A sack gripper has two long beams and, beneath them, two swinging jaws on parallel shafts. At each end one part ties the beams together, carries the shafts' bearings and anchors a jaw's air cylinder.

Looking at the end, from the tool's centre (x across, y up from the flange):
- beams: M8 threads at x = ±70, y = -39.5 and -79.5;
- bearing units for 25 mm shafts at x = ±170, y = -115, each with two M12 screws 49.5 above and below;
- cylinder pivot at x = -70, y = -250: a bush with a 16 mm spigot, clamped by a through bolt. The cylinder pulls or pushes level with up to 3 kN, 31.5 mm inside this part's inner face. Its barrel is 96 square and reaches 16.5 mm past that face, so this part must leave it room: x = -44 to 100 and y = -298 to -202 with the jaw shut. As the jaw opens, the barrel tips up about the pivot by nearly 6 degrees.

The gripper hangs on a robot, so weight counts. Sacks pass below y = -310. 1000 a year.

All interfaces lie in one plane, so a flat plate does the work. Twelve millimetres of 6061-T6 is light and stiff. The laser cuts the outline, the shaft holes and a window that saves weight. Screw holes, threads and the pivot seat follow in a drill jig.

The upper part is 410 wide and spans both bearings. The 30 mm shaft holes clear the shafts. A tongue runs down to y = -274 for the cylinder. It is about 106 wide at its root and narrows with the load. The tongue's edge beside the barrel and the upper part's lower edge at y = -182 each clear the barrel by about 3.5 mm when the jaw is fully open, so neither may grow that way.

The cylinder pulls 37.5 mm from the plate's middle and twists the tongue with 3000 x 0.0375 = 113 N·m. Near the pivot that is about 40 MPa in shear, which 6061-T6 carries well. The 16 mm hole is reamed, so the spigot takes the side force and the bolt only clamps.

The M12 threads are just one diameter deep, so they need care when tightened.

The part in CadQuery (millimetres):

```python
"""Gripper end."""

import cadquery as cq

CLEARANCE = {3: 3.2, 4: 4.5, 5: 5.5, 6: 6.6, 8: 9, 10: 11, 12: 13.5, 20: 22}
LEAD_IN = 1

MOUNT_PLATE = 20
PLATE_CORNER = 12
BEAM_Y = 70
BEAM_PORTS = (-20, 20)
BEAM_GRIP = 79
BEAM_Z = -MOUNT_PLATE - BEAM_GRIP / 2
JAW_Y = 170
JAW_Z = -115
END_PLATE, UNIT_BOLTS, SHAFT_HOLE = 12, [(0, -49.5), (0, 49.5)], 30  # UCFL205 flanged bearings
END_OUTLINE = [(-205, -182, 12), (-160, -182, 20), (-92, -274, 20), (-46, -274, 20), (-54, -182, 6), (205, -182, 12), (205, -45, 12), (100, -16, 20), (-100, -16, 20), (-205, -45, 12)]
END_WINDOW, END_WINDOW_AT = (120, 50), (45, -135)
CYLINDER_FOOT = (-70, -250)
BUSH_SOCKET = 16
END_BEAM_HOLES = [(side * BEAM_Y, BEAM_Z + z) for side in (-1, 1) for z in BEAM_PORTS]
END_UNIT_TAPS = [(side * JAW_Y + x, JAW_Z + y) for side in (-1, 1) for x, y in UNIT_BOLTS]
UNIT_TAP = 12


plate = cq.Workplane("XY").polyline([(x, y) for x, y, _ in END_OUTLINE]).close().extrude(END_PLATE)
for x, y, radius in END_OUTLINE:
    plate = plate.edges(cq.selectors.NearestToPointSelector((x, y, END_PLATE / 2))).fillet(radius)

window = (
    cq.Workplane("XY")
    .center(*END_WINDOW_AT)
    .rect(*END_WINDOW)
    .extrude(END_PLATE)
    .edges("|Z")
    .fillet(PLATE_CORNER)
)

plate = (
    plate.cut(window)
    .faces(">Z")
    .workplane(origin=(0, 0, 0))
    .pushPoints([(JAW_Y, JAW_Z), (-JAW_Y, JAW_Z)])
    .hole(SHAFT_HOLE)
    .pushPoints(END_BEAM_HOLES)
    .hole(CLEARANCE[8])
    .pushPoints(END_UNIT_TAPS)
    .hole(UNIT_TAP)
    .pushPoints([CYLINDER_FOOT])
    .hole(BUSH_SOCKET)
)

# H7, with a lead-in.
plate = (
    plate.faces("<Z")
    .edges(cq.selectors.NearestToPointSelector((*CYLINDER_FOOT, 0)))
    .chamfer(LEAD_IN)
)

result = plate
```
